A heater that blows hot gas up at circuit boards needs a trough for its floor and long sides. Inside it must take insulation and end walls 366 mm wide, over a length of 550 and a height of 30. It stands on four ceramic spacers, 14 across and 6 high, 130 either side of the middle and 60 and 510 from the front end. A screw with a 5 mm shoulder goes down through the floor and each spacer into the plate below, and a spring washer under its head holds the trough down. A lid comes over the long sides, with four 2.9 mm tapping screws in each, 21 above the trough's underside, at 75, 221, 367 and 513 from the front. Gas inside is at about 300 °C, and the plate below stays cool. One goes into each of 120 machines a year.

At 300 °C, and with end walls to be welded in, 304 stainless sheet is the plain choice. One blank of 1 mm sheet, laser cut and bent twice, gives floor and both sides with no seam along the length. It is 368 wide outside and 31 high.

Growth decides the feet. Each lies about 260 mm from the middle of the four, so at the gas's 300 °C it would move 260 x 17 x 10⁻⁶ x 280 = 1.2 mm. Close round holes could make the floor buckle. The four slots are therefore 5.1 x 10 and point at that middle: each lets its corner slide 2.5 mm either way along the line of growth, while together they keep the pan centred.

The eight side holes are 2.2, for the tapping screws to cut their own thread. The pan is passivated after welding.

The part in build123d (millimetres):

```python
"""Plenum pan. Its origin is the middle of its underside; the front end lies at y = -275."""

from collections import namedtuple
from build123d import *

UP = (0, 0, 1)
LEFT = (-1, 0, 0)
RIGHT = (1, 0, 0)


class Room(namedtuple("Room", "x y z")):
    """What a piece takes up in the machine, from and to on each axis. The piece's origin is the middle of its underside."""

    @property
    def origin(self):
        return (mid(self.x), mid(self.y), self.z[0])

    @property
    def place(self):
        return Pos(self.origin)


def mid(span):
    return (span[0] + span[1]) / 2


def size(span):
    return span[1] - span[0]


def around(middle, width):
    return (middle - width / 2, middle + width / 2)


def seat(point, way, along=None):
    return Plane(point, x_dir=along, z_dir=way).location


def grid(xs, ys, zs):
    return [(x, y, z) for x in xs for y in ys for z in zs]


Guide = namedtuple("Guide", "width height pitch m head sink top gap block_width block_length steel along across deep")
RAIL_15 = Guide(15, 15, 60, 4, 7.5, 5.3, 28, 4.3, 34, 61.4, 39.4, 26, 26, 5)  # ISO 12090 size 15
LOW_15 = Guide(15, 12.5, 60, 4, 7.5, 5.3, 24, 4.5, 34, 56.8, 39.8, 26, 26, 5)  # size 15, low series
SEAT_DEEP = 2
SHIM = 1
FRAME_TOP = 760
DECK_T = 10
DECK_TOP = FRAME_TOP + SHIM + DECK_T
TABLE_X = -47
X_SEAT = DECK_TOP - SEAT_DEEP
BASE = Room(around(TABLE_X, 650), (-453, 324), (X_SEAT + LOW_15.top, X_SEAT + LOW_15.top + 12))
Y_SEAT = BASE.z[1] - SEAT_DEEP
STAGE = Room(around(TABLE_X, 540), (-425, 175), (Y_SEAT + RAIL_15.top, Y_SEAT + RAIL_15.top + 8))
PLENUM = Room(around(TABLE_X, 368), (-420, 130), (845, 876))
PLENUM_T, PLENUM_LIPS, GASKET_T = 1, (30, 12), 1
PLENUM_FRONT = Room(around(TABLE_X, size(PLENUM.x) - 2 * PLENUM_T), (PLENUM.y[0], PLENUM.y[0] + PLENUM_LIPS[0]), (PLENUM.z[0] + PLENUM_T, PLENUM.z[1]))
PLENUM_BACK = PLENUM_FRONT._replace(y=(PLENUM.y[1] - PLENUM_T, PLENUM.y[1] + PLENUM_LIPS[1]))
GASKET = Room(PLENUM_FRONT.x, (PLENUM.y[0], PLENUM_BACK.y[1]), (PLENUM.z[1], PLENUM.z[1] + GASKET_T))
PLENUM_TOP = Room((PLENUM.x[0] - PLENUM_T, PLENUM.x[1] + PLENUM_T), GASKET.y, (PLENUM.z[1] - 15, GASKET.z[1] + PLENUM_T))
LINING_T, SIDE_LINING_T, FRONT_LINING_T = 8, 20, 38
CHAMBER = Room(around(TABLE_X, size(PLENUM_FRONT.x) - 2 * SIDE_LINING_T), (PLENUM.y[0] + PLENUM_T + FRONT_LINING_T, PLENUM_BACK.y[0]), (PLENUM_FRONT.z[0] + LINING_T, PLENUM.z[1]))
PLENUM_FEET = grid(around(TABLE_X, 260), (-360, 90), [STAGE.z[1]])
PLENUM_MIDDLE = Vector(PLENUM_FEET[0]) / 2 + Vector(PLENUM_FEET[-1]) / 2
FOOT_SLOT = (5.1, 10)
SIDE_SCREW_Y = [mid(CHAMBER.y) + 146 * (k - 1.5) for k in range(4)]
PLENUM_SIDE_SCREWS = [seat((x, y, 866), way) for x, way in zip(PLENUM_TOP.x, (LEFT, RIGHT)) for y in SIDE_SCREW_Y]
ADD, CUT = Mode.ADD, Mode.SUBTRACT


def about(room):
    """Inside this, sizes are measured in the machine and the piece's origin is that of its room."""
    return Locations(-Vector(room.origin))


def prism(axis, corners, span, mode=ADD):
    """Sketches corners (u, v) or (u, v, radius) across the axis, u and v in the order x, y, z, and extrudes them over span."""
    plane = {"X": Plane.YZ.offset(span[0]), "Y": Plane.XZ.offset(-span[1]), "Z": Plane.XY.offset(span[0])}[axis]
    with BuildSketch(mode=Mode.PRIVATE) as sketch:
        Polygon(*[c[:2] for c in corners], align=None)
        for radius in sorted({c[2] for c in corners if len(c) > 2 and c[2]}):
            spots = [Vector(*c[:2]) for c in corners if len(c) > 2 and c[2] == radius]
            fillet([v for v in sketch.vertices() if any((Vector(v) - p).length < 1e-4 for p in spots)], radius)
    add(Solid.extrude(plane * sketch.face(), plane.z_dir * size(span)), mode=mode)


def folded(axis, path, thickness, span, radius=None):
    """Sheet whose one face follows path; the metal lies to the left of it. Each corner is a bend."""
    inner = radius or thickness
    ways = [(Vector(*b) - Vector(*a)).normalized() for a, b in zip(path, path[1:])]
    face, other = [], []
    for point, before, after in zip(path, ways[:1] + ways, ways + ways[-1:]):
        turn = before.cross(after).Z
        shift = Vector(-before.Y - after.Y, before.X + after.X) * (thickness / (1 + before.dot(after)))
        radii = (0, 0) if abs(turn) < 1e-9 else (inner + thickness, inner) if turn > 0 else (inner, inner + thickness)
        face.append((*point, radii[0]))
        other.append((point[0] + shift.X, point[1] + shift.Y, radii[1]))
    prism(axis, face + other[::-1], span)


def revolved(profile):
    """A solid of revolution about z from corners (diameter, z)."""
    return Solid.revolve(Face(Wire.make_polygon([(d / 2, 0, z) for d, z in profile])), 360, Axis.Z)


def turned(profile, seats=None, mode=ADD):
    shape = revolved(profile)
    add([shape.moved(s) for s in seats or [Pos()]], mode=mode)


def rod(d, span, seats=None, mode=ADD, edge=0):
    side = [(d - 2 * edge, span[0]), (d, span[0] + edge), (d, span[1] - edge), (d - 2 * edge, span[1])] if edge else [(d, span[0]), (d, span[1])]
    turned([(0, span[0]), *side, (0, span[1])], seats, mode)


def holes(d, depth, seats):
    rod(d, (-depth, 0), seats, CUT)


def slots(wide, long, depth, seats):
    """Each slot is long along its seat's y."""
    with BuildSketch(mode=Mode.PRIVATE) as sketch:
        RectangleRounded(wide, long, 0.4 * wide)
    cutter = Solid.extrude(sketch.face(), (0, 0, -depth))
    add([cutter.moved(s) for s in seats], mode=CUT)


(x0, x1), y, (z0, z1) = PLENUM
with BuildPart() as pan, about(PLENUM):
    folded("Y", [(x0, z1), (x0, z0), (x1, z0), (x1, z1)], PLENUM_T, y)
    slots(*FOOT_SLOT, PLENUM_T, [seat((x, y, PLENUM_FRONT.z[0]), UP, (Vector(x, y, z) - PLENUM_MIDDLE).cross(Vector(UP))) for x, y, z in PLENUM_FEET])
    holes(2.2, 3, PLENUM_SIDE_SCREWS)

result = pan.part
```
